Design the end support for a feed roller over which reinforcing bar is pushed by hand onto a machine table. Measured from the table's top, the roller's axis lies 34 mm up and its 35 mm tube tops out at 51.5 mm; nothing else may touch the bar. The roller ends in a 27.6 mm journal, 16 mm long, behind a 35 mm collar that runs 1 mm from the support's inner face. Two M8 threads in the 10 mm table, 70 mm apart across the roller's axis, hold the support down. A long bar can put 1,200 N on one end. The roller turns slowly, in rain and scale, oiled from a can. Yearly need: 2,400.

Slow turning and oil from a can suit a plain seat in grey iron, with no separate bush. The journal has 15 mm of length in the seat, so the pressure is 1,200 / (27.6 × 15) = 2.9 MPa.

At 2,400 a year a sand casting is cheaper than milling from solid. It is cast on its side with 1.5° of draft, then bored to 28 mm and faced under the feet. The top stands at 50 mm, 1.5 mm below the roller, so a level bar doesn't drag on it. A 19 mm mouth above the seat lets oil in from the can, yet is too narrow for the 27.6 mm journal to jump out; the roller goes in endwise.

The base is 88 mm long and 13 mm thick, with 9 mm holes for the screws. It is relieved by 2 mm in the middle, so that it stands on two feet under the screws and doesn't rock.

CAD program (FreeCAD, mm):

```python
"""Roller bracket."""

import math

import FreeCAD as App
import Part
from FreeCAD import Vector

CLEAR = {4: 4.5, 6: 6.6, 8: 9, 10: 11, 12: 13.5}  # ISO 273
ROLLER_RISE = 34
JOURNAL_D = 28
BRACKET_L = 88
BRACKET_T = 25
BRACKET_BASE = 13
BRACKET_TOWER, BRACKET_H, BRACKET_MOUTH, BRACKET_SCREW = 44, 50, 19, 35
BRACKET_RELIEF, BRACKET_CAST_SEAT, BRACKET_STOCK = 2, 23, 2
DRAFT = 1.5
BOSS_FILLET = 3


def bracket_casting():
    """Parted at y = 0, with stock under its feet."""
    end = BRACKET_L / 2
    side = BRACKET_TOWER / 2
    mouth = BRACKET_MOUTH / 2
    seat = BRACKET_CAST_SEAT / 2
    lip = ROLLER_RISE + math.sqrt(seat**2 - mouth**2)
    boss_x, boss_z = side + BOSS_FILLET, BRACKET_BASE + BOSS_FILLET
    bulge = BOSS_FILLET * math.sqrt(0.5)

    # between the feet
    slope = math.tan(math.radians(30))
    relief_top = side - 5 / slope
    relief_bottom = side - (5 - BRACKET_RELIEF - BRACKET_STOCK) / slope

    feet = Part.makePolygon([
        Vector(-boss_x, 0, BRACKET_BASE),
        Vector(-end, 0, BRACKET_BASE),
        Vector(-end, 0, -BRACKET_STOCK),
        Vector(-relief_bottom, 0, -BRACKET_STOCK),
        Vector(-relief_top, 0, BRACKET_RELIEF),
        Vector(relief_top, 0, BRACKET_RELIEF),
        Vector(relief_bottom, 0, -BRACKET_STOCK),
        Vector(end, 0, -BRACKET_STOCK),
        Vector(end, 0, BRACKET_BASE),
        Vector(boss_x, 0, BRACKET_BASE),
    ])
    right_fillet = Part.Arc(
        Vector(boss_x, 0, BRACKET_BASE),
        Vector(boss_x - bulge, 0, boss_z - bulge),
        Vector(side, 0, boss_z),
    ).toShape()
    right_horn = Part.makePolygon([
        Vector(side, 0, boss_z),
        Vector(side, 0, BRACKET_H - 4),
        Vector(side - 4, 0, BRACKET_H),
        Vector(mouth, 0, BRACKET_H),
        Vector(mouth, 0, lip),
    ])
    cast_seat = Part.Arc(
        Vector(mouth, 0, lip),
        Vector(0, 0, ROLLER_RISE - seat),
        Vector(-mouth, 0, lip),
    ).toShape()
    left_horn = Part.makePolygon([
        Vector(-mouth, 0, lip),
        Vector(-mouth, 0, BRACKET_H),
        Vector(-side + 4, 0, BRACKET_H),
        Vector(-side, 0, BRACKET_H - 4),
        Vector(-side, 0, boss_z),
    ])
    left_fillet = Part.Arc(
        Vector(-side, 0, boss_z),
        Vector(-boss_x + bulge, 0, boss_z - bulge),
        Vector(-boss_x, 0, BRACKET_BASE),
    ).toShape()
    outline = Part.Wire(
        feet.Edges + [right_fillet] + right_horn.Edges
        + [cast_seat] + left_horn.Edges + [left_fillet]
    )

    # the draft draws the outline in towards the outer face
    inset = BRACKET_T / 2 * math.tan(math.radians(DRAFT))
    outer = Part.Face(outline).makeOffset2D(-inset, join=2).Wires[0]
    outer = outer.translated(Vector(0, -BRACKET_T / 2, 0))
    half = Part.makeLoft([outline, outer], True, True)
    return half.fuse(half.mirror(Vector(0, 0, 0), Vector(0, 1, 0)))


# machine the feet flat at z = 0
stock = Part.makeBox(
    2 * BRACKET_L, 2 * BRACKET_T, 2 * BRACKET_STOCK,
    Vector(-BRACKET_L, -BRACKET_T, -2 * BRACKET_STOCK),
)
bracket = bracket_casting().cut(stock)

journal = Part.makeCylinder(
    JOURNAL_D / 2, 2 * BRACKET_T, Vector(0, -BRACKET_T, ROLLER_RISE), Vector(0, 1, 0)
)
bracket = bracket.cut(journal)
for x in (-BRACKET_SCREW, BRACKET_SCREW):
    bracket = bracket.cut(
        Part.makeCylinder(CLEAR[8] / 2, BRACKET_H, Vector(x, 0, -BRACKET_STOCK))
    )

result = bracket
Part.show(result)
```
